Datum: the feed wheel's axis is z, with the motor's face at z = 0.

- Presses filament against the 11 mm feed wheel, and opens by thumb for loading.
- Pivot: a sleeve, 4.5 across, at (-15.5, 15.5), between the feeder's floor at z 6 and a screw head at z 21.
- A 623 bearing (3 x 10 x 4) presses the filament, with its axis at (-11.6, 0) and its middle at z 13.5. An M3 x 8 button screw holds it from above, in a thread in the lever.
- The 1.75 mm filament runs along y at x -6.3, z 13.5, and crosses the lever.
- A spring, 7 across, pushes toward +y at x 11, z 13.5, with about 30 N. Its end lies at y 11.
- A fixed stop at y 17.5, from x 16 to 21, meets the closed lever. Another stops it 5.5° open.
- The housing ends at x 21; the thumb has room to x 45.
- 200 a year.

The spring acts 26.5 mm from the pivot and the bearing 15.5, so 30 N becomes about 50 N on the filament. An arm from y 9 to 17.5 carries pivot, spring seat and thumb end. A lower foot, 9 mm wide, reaches down to the bearing. The foot stops at z 11, with a small boss to 11.5, so the bearing turns free and centred on the filament.

The thumb end reaches x 36, 15 mm past the housing. Fully open takes about 20 N there, and the bearing moves back 1.5 mm. The gap to the wheel is then 2.6 mm, and filament slides in freely.

Filament crosses the arm through a 2.6 mm hole. Its wheel side is opened to 4 mm for 5.5 mm of depth, so the tilted lever doesn't push the tip aside.

The piece is 14.6 high in a 15 mm space. With pockets and holes from several sides it is milled from a 6061 block, in three set-ups.

CAD program (build123d, mm):

```python
"""Right feeder lever."""

from build123d import *

MOTOR_P = 31
FEEDER_FLOOR, FEEDER_TOP, FILAMENT_X, FILAMENT_Z = 6, 21, -6.3, 13.5
IDLER_X = -11.6
SPRING_X = 11
PIVOT = (-MOTOR_P / 2, MOTOR_P / 2)
LEVER_Y = (9, 17.5)
LEVER_END = 36
GUIDE_FLARE = (4, 5.5)
Y = Vector(0, 1, 0)
Z = Vector(0, 0, 1)
ABOVE, BELOW = (Align.CENTER, Align.CENTER, Align.MIN), (Align.CENTER, Align.CENTER, Align.MAX)


def at(point, axis=Z, across=None):
    """A place whose z points along axis and whose x along across."""
    return Plane(origin=point, z_dir=axis, x_dir=across).location


def patch(xs, ys, radius=0, mode=Mode.ADD):
    with Locations((sum(xs) / 2, sum(ys) / 2)):
        size = abs(xs[1] - xs[0]), abs(ys[1] - ys[0])
        RectangleRounded(*size, radius, mode=mode) if radius else Rectangle(*size, mode=mode)


def boss(points, axis, d, height):
    with Locations(*[at(p, axis) for p in points]):
        Cylinder(d / 2, height, align=ABOVE)


def drill(points, axis, d, depth):
    """Holes from points on a face that looks along axis."""
    with Locations(*[at(p, axis) for p in points]):
        Cylinder(d / 2, depth, align=BELOW, mode=Mode.SUBTRACT)


def lead_in(points, axis, d, size=0.4):
    """A chamfer on the mouth of each bore."""
    with Locations(*[at(p, axis) for p in points]):
        Cone(d / 2, d / 2 + size, size, align=BELOW, mode=Mode.SUBTRACT)


mirrored = False

low, high = FEEDER_FLOOR + 0.2, FEEDER_TOP - 0.2
with BuildSketch(Plane.XY.offset(low)) as arm:
    patch((PIVOT[0], LEVER_END), LEVER_Y, 2)
    with Locations(PIVOT):
        Circle(6.5)
    fillet([v for v in arm.vertices() if v.Y > LEVER_Y[1] - 0.1 and v.X < 0], 3.5)
with BuildPart() as lever:
    with BuildSketch(Plane.XY.offset(low)) as foot:
        add(Plane.XY.offset(low).to_local_coords(arm.sketch))
        SlotArc(Edge.make_line(PIVOT, (IDLER_X, 0)), 9)
        fillet([v for v in foot.vertices() if 8 < v.Y < 12 and v.X < -5], 3.5)
    extrude(amount=FILAMENT_Z - 2.5 - low)
    extrude(arm.sketch, amount=high - low)
    boss([(IDLER_X, 0, low)], Z, 5, FILAMENT_Z - 2 - low)
    drill([(IDLER_X, 0, low)], -Z, 3, FILAMENT_Z)
    drill([(*PIVOT, high)], Z, 4.6, high)
    lead_in([(*PIVOT, high)], Z, 4.6)
    drill([(FILAMENT_X, LEVER_Y[0], FILAMENT_Z)], -Y, 2.6, 12)
    drill([(FILAMENT_X, LEVER_Y[0], FILAMENT_Z)], -Y, *GUIDE_FLARE)  # the tilted lever doesn't steer the filament aside
    drill([(SPRING_X, LEVER_Y[0], FILAMENT_Z)], -Y, 7.4, 2)
    if mirrored:
        mirror(about=Plane.YZ, mode=Mode.REPLACE)

result = lever.part
```
